Outer shell of a robot cleaner's charging dock. Datum: floor, middle of the plane where the robot's nose stops; robot toward -x.

- Robot: caster 32 wide on the floor along y 0, its centre stopping at x -46; charging pads at x -46, y ±30, z 9.1. Its underside, at z 10, rises from x -23 toward the nose, where the bumper starts at z 18; two runners at y ±10.5 reach down to z 7.5.
- Sprung contacts, 16 x 5.4, rise under the pads to z 9.9; their flanges stop against this shell at z 6.5.
- Base plate below: screw pillars at (17.5, ±32), joint z 49; small screws at (-12, ±43), from z 2.4.
- Beacon board: underside z 62, screws at (24.5, ±38). Three infrared lamps at x 20, y 0 and ±5.5; the middle beam must be narrow, the outer ones kept to their own sides. The leads of socket and contacts come up from the tower to plugs under the board at (26, ±5).
- A cap covers the board from z 60, held by screws from below at (17.5, ±50.5).
- Power socket, M8 neck; the back stands against a wall.
- Room for the whole dock: 140 wide, 120 deep, 80 high.
- 100,000 a year.

One ABS moulding, open below, forms ramp and tower with 1.6 mm walls. The tower tapers 1.5 degrees for release.

The ramp starts 3.4 mm high at x = -70 and climbs 5 degrees. A notch 36 mm wide runs in to x = -16, so the caster stays on the floor with 2 mm on each side. Two mounds rise to z 8.1, 1 mm below the pads. Their slots pass the contacts, and their undersides at z 6.5 stop the flanges.

The tower is 35 x 118 mm at its foot and its roof is at z 60. Bosses under the roof meet the base's pillars; others above it carry the board. A thin spigot locates the cap.

Ahead of the middle lamp stands a box with a 1.2 mm slit in its front and back walls. Over its 12.4 mm length they limit the beam to about 6 degrees each way, and its sides part the outer beams.

The socket sits on a flat in the tower's end, so the back stays clear for the wall.

CAD program (build123d, mm):

```python
"""Dock body."""

import math
from build123d import *

SIDES = LEFT, RIGHT = -1, 1
CUT, COMMON = Mode.SUBTRACT, Mode.INTERSECT
HANGING = (Align.CENTER, Align.CENTER, Align.MAX)
THIN = 1.6
DRAFT, RIB_DRAFT = 1, 0.6
BOSS_D, PILOT_D, CLEAR_D, PILOT_DEPTH = 5.6, 2.1, 2.9, 7  # thread-forming screws 2.6
SMALL_BOSS_D = 5
SMALL_PILOT_D = 1.8
LEAD_IN = 0.3
JACK_WALL = 2.4
JACK_HOLE_D = 8.2
PAD_Y = 30
DOCK_RIM_Z = 0.6
DOCK_TIP_X, DOCK_BACK_X, DOCK_TIP_W, DOCK_W = -70, 36, 96, 122
DOCK_TIP_Z = 3.4
DOCK_SLOPE = 5
NOTCH_W = 36
NOTCH_X = -34
RAMP_EDGE = 1
FOOT_BLEND = 1.5
TOWER = (0, 35, -59, 59)
TOWER_R = 15
TOWER_TOP_Z = 60
TOWER_DRAFT = 1.5
CONTACT_X = -46
CONTACT_L = 16
CONTACT_W = 5.4
MOUND_Z = 8.1
DOCK_BASE_Z, DOCK_BASE_T, DOCK_JOINT_Z, DOCK_JACK_Z = 1, 1.4, 49, 24
DOCK_MID_X = (TOWER[0] + TOWER[1]) / 2
DOCK_SCREWS = [(DOCK_MID_X, s * 32) for s in SIDES]
RAMP_SCREWS = [(-12, s * 43) for s in SIDES]
BEACON_Z = 62
BEACON_SCREWS = [(24.5, s * 38) for s in SIDES]
BAFFLE = (5.8, 18.2, -4.4, 4.4)
BAFFLE_Z = 67.2
BAFFLE_SLIT = 1.2
BEACON_WINDOW, DOCK_CAP_SCREWS = (21, 30, -15, 15), [(DOCK_MID_X, s * 50.5) for s in SIDES]


def tan(angle):
    return math.tan(math.radians(angle))


def polar(r, angle, about=(0, 0)):
    return about[0] + r * math.cos(math.radians(angle)), about[1] + r * math.sin(math.radians(angle))


def grown(area, by):
    """An area (x0, x1, y0, y1) with a margin all round."""
    return area[0] - by, area[1] + by, area[2] - by, area[3] + by


def around(size, at=(0, 0)):
    return at[0] - size[0] / 2, at[0] + size[0] / 2, at[1] - size[1] / 2, at[1] + size[1] / 2


def both(solid):
    return [solid, solid.mirror(Plane.XZ)]


def each(places, solid):
    return [(place if isinstance(place, Location) else Pos(place)) * solid for place in places]


def rectangle(area, r=0):
    x0, x1, y0, y1 = area
    with BuildSketch() as outline:
        with Locations(((x0 + x1) / 2, (y0 + y1) / 2)):
            RectangleRounded(x1 - x0, y1 - y0, r) if r else Rectangle(x1 - x0, y1 - y0)
    return outline.sketch


def drafted(outline, z0, z1, draft=DRAFT):
    """The outline at z0, extruded to z1 and narrowing on the way."""
    with BuildPart() as prism:
        extrude(outline, abs(z1 - z0), taper=draft)
    return (prism.part if z1 > z0 else prism.part.mirror(Plane.XY)).translate((0, 0, z0))


def pad(area, z0, z1, r=0, draft=DRAFT):
    return drafted(rectangle(area, r), z0, z1, draft)


def flared(area, z0, z1, r=0, draft=DRAFT):
    """The area at z0, widening toward z1."""
    more = abs(z1 - z0) * tan(draft)
    return pad(grown(area, more), z1, z0, r and r + more, draft)


def turned(section, arc=360, facing=0, blends=()):
    """A section of (r, z) points revolved about z; blends: (corner's number, radius)."""
    with BuildPart() as ring:
        with BuildSketch(Plane.XZ) as profile:
            Polygon(*section, align=None)
            for corner, radius in blends:
                fillet(profile.vertices().sort_by_distance((*section[corner], 0))[0], radius)
        revolve(axis=Axis.Z, revolution_arc=arc)
    return ring.part.rotate(Axis.Z, facing - arc / 2)


def post(d, z0, z1, draft=RIB_DRAFT):
    """Diameter d at z0, narrowing toward z1."""
    return turned([(0, z0), (d / 2, z0), (d / 2 - abs(z1 - z0) * tan(draft), z1), (0, z1)])


def boss(tip, root, d=BOSS_D):
    return post(d, tip, root, -RIB_DRAFT)


def bore(d, mouth, end, draft=0):
    """A hole with a lead-in at its mouth."""
    way = math.copysign(1, end - mouth)
    return turned([(0, mouth), (d / 2 + LEAD_IN, mouth), (d / 2, mouth + way * LEAD_IN), (d / 2 - abs(end - mouth) * tan(draft), end), (0, end)])


def pilot(mouth, end):
    """A hole for a thread-forming screw; past the screw's reach it has draft."""
    way, rest = math.copysign(1, end - mouth), abs(end - mouth) - PILOT_DEPTH
    if rest < 1:
        return bore(PILOT_D, mouth, end)
    r = PILOT_D / 2
    return turned([(0, mouth), (r + LEAD_IN, mouth), (r, mouth + way * LEAD_IN), (r, mouth + way * PILOT_DEPTH), (r - rest * tan(RIB_DRAFT), end), (0, end)])


def radial(angle, r, z):
    """A seat on the side wall: z points outward, x up."""
    return Plane((*polar(r, angle), z), x_dir=(0, 0, 1), z_dir=(*polar(1, angle), 0))


def jack_opening():
    with BuildPart() as opening:
        add(boss(0, 3, 11))
        Cylinder(JACK_HOLE_D / 2, JACK_WALL + 0.2, align=HANGING)
    return opening.part


def ramp_plan(inset=0):
    half, notch, tip, back = DOCK_W / 2 - inset, NOTCH_W / 2 + inset, DOCK_TIP_X + inset, DOCK_BACK_X - inset
    nose = DOCK_TIP_W / 2 - inset
    with BuildSketch() as plan:
        Polygon((tip, -nose), (TOWER[0], -half), (back, -half), (back, half), (TOWER[0], half), (tip, nose), align=None)
        with Locations((NOTCH_X - 50, 0)):
            SlotCenterToCenter(100, 2 * notch, mode=CUT)
        for x, y, r in ((tip, nose, 29), (tip, notch, 5), (back, half, TOWER_R + 1.5), (TOWER[0], half, 60)):
            fillet([plan.vertices().sort_by_distance((x, s * y, 0))[0] for s in SIDES], r - inset)
    return plan.sketch


def ramp_z(x):
    return DOCK_TIP_Z + (x - DOCK_TIP_X) * tan(DOCK_SLOPE)


def ramp_slope(depth=0):
    return Plane((DOCK_TIP_X, 0, DOCK_TIP_Z - depth), z_dir=(-tan(DOCK_SLOPE), 0, 1))


def dock_form(inset=0):
    """Ramp, contact mounds and tower as one solid; with an inset, the room inside."""
    foot_z = ramp_z(TOWER[0])
    with BuildPart() as form:
        add(drafted(ramp_plan(inset), DOCK_RIM_Z, 20, TOWER_DRAFT))
        split(bisect_by=ramp_slope(inset), keep=Keep.BOTTOM)
        if not inset:
            fillet(form.faces().sort_by(SortBy.AREA)[-2:].sort_by(Axis.Z)[-1].edges(), RAMP_EDGE)
        add(both(pad(grown((CONTACT_X - 18, -10, PAD_Y - 7, PAD_Y + 7), -inset), DOCK_BASE_Z + 1, MOUND_Z - inset, 6.5 - inset, 12)))
        add(pad(grown(TOWER, -inset), DOCK_RIM_Z, TOWER_TOP_Z - inset, TOWER_R - inset, TOWER_DRAFT))
        add(pad(grown((TOWER[0] - 4, TOWER[1] - 5, TOWER[2] - 0.5, TOWER[3] + 0.5), -inset), foot_z - 2 - inset, foot_z + 13 - inset, TOWER_R - inset, 18))  # flared foot
        if not inset:
            fillet(form.edges().sort_by_distance((TOWER[0] - 4, 0, foot_z))[0], FOOT_BLEND)
    return form.part


DOCK_JACK_Y = TOWER[3] - (DOCK_JACK_Z - DOCK_RIM_Z) * tan(TOWER_DRAFT) - 0.4
DOCK_JACK_SEAT = Pos(DOCK_MID_X, 0) * radial(90, DOCK_JACK_Y, DOCK_JACK_Z).location
TOWER_TOP = grown(TOWER, -(TOWER_TOP_Z - DOCK_RIM_Z) * tan(TOWER_DRAFT))

roof, base_top = TOWER_TOP_Z - THIN, DOCK_BASE_Z + DOCK_BASE_T
with BuildPart() as nut_land:  # a flat for the socket's nut
    add(flared((*TOWER[:2], DOCK_JACK_Y - JACK_WALL + 0.1, TOWER[3]), DOCK_JACK_Z - 8, roof + 0.5, draft=RIB_DRAFT))
    add(dock_form(THIN / 2), mode=COMMON)
with BuildPart() as dock:
    add(dock_form())
    add(dock_form(THIN), mode=CUT)
    add(nut_land.part)
    add(pad(grown(TOWER_TOP, -THIN + 0.3), TOWER_TOP_Z, TOWER_TOP_Z + 1.2, TOWER_R - 3, 10))  # spigot for the cap
    add(pad(grown(TOWER_TOP, -THIN - 1.1), TOWER_TOP_Z + 1.2, TOWER_TOP_Z, TOWER_R - 4.4, 10), mode=CUT)
    with Locations(*DOCK_SCREWS):
        add(boss(DOCK_JOINT_Z, roof + 1))
        add(pilot(DOCK_JOINT_Z, roof), mode=CUT)
    for x, y in RAMP_SCREWS:
        add(Pos(x, y) * boss(base_top, ramp_z(x) - 1, SMALL_BOSS_D))
        add(Pos(x, y) * bore(SMALL_PILOT_D, base_top, ramp_z(x) - 0.9), mode=CUT)
    # Two slits narrow the middle beam to 6 degrees each way; the box round them keeps each outer beam on its own side
    add(pad(BAFFLE, roof + 1, BAFFLE_Z, draft=RIB_DRAFT))
    add([flared(area, TOWER_TOP_Z, BAFFLE_Z, draft=RIB_DRAFT) for area in (grown(BAFFLE, -1.3), (BAFFLE[0] - 0.5, BAFFLE[1] + 0.5, -BAFFLE_SLIT / 2, BAFFLE_SLIT / 2))], mode=CUT)
    with Locations(*BEACON_SCREWS):
        add([boss(BEACON_Z, roof + 1), boss(BEACON_Z - PILOT_DEPTH - 1.4, roof + 1)])
        add(pilot(BEACON_Z, BEACON_Z - PILOT_DEPTH), mode=CUT)
    add([pad(BEACON_WINDOW, TOWER_TOP_Z, roof, 1), *each(DOCK_CAP_SCREWS, post(CLEAR_D, roof, TOWER_TOP_Z, 0))], mode=CUT)
    add(both(pad(grown(around((CONTACT_L, CONTACT_W), (CONTACT_X, PAD_Y)), 0.25), MOUND_Z, MOUND_Z - THIN, 0.3)), mode=CUT)
    add(DOCK_JACK_SEAT * jack_opening(), mode=CUT)

result = dock.part
```
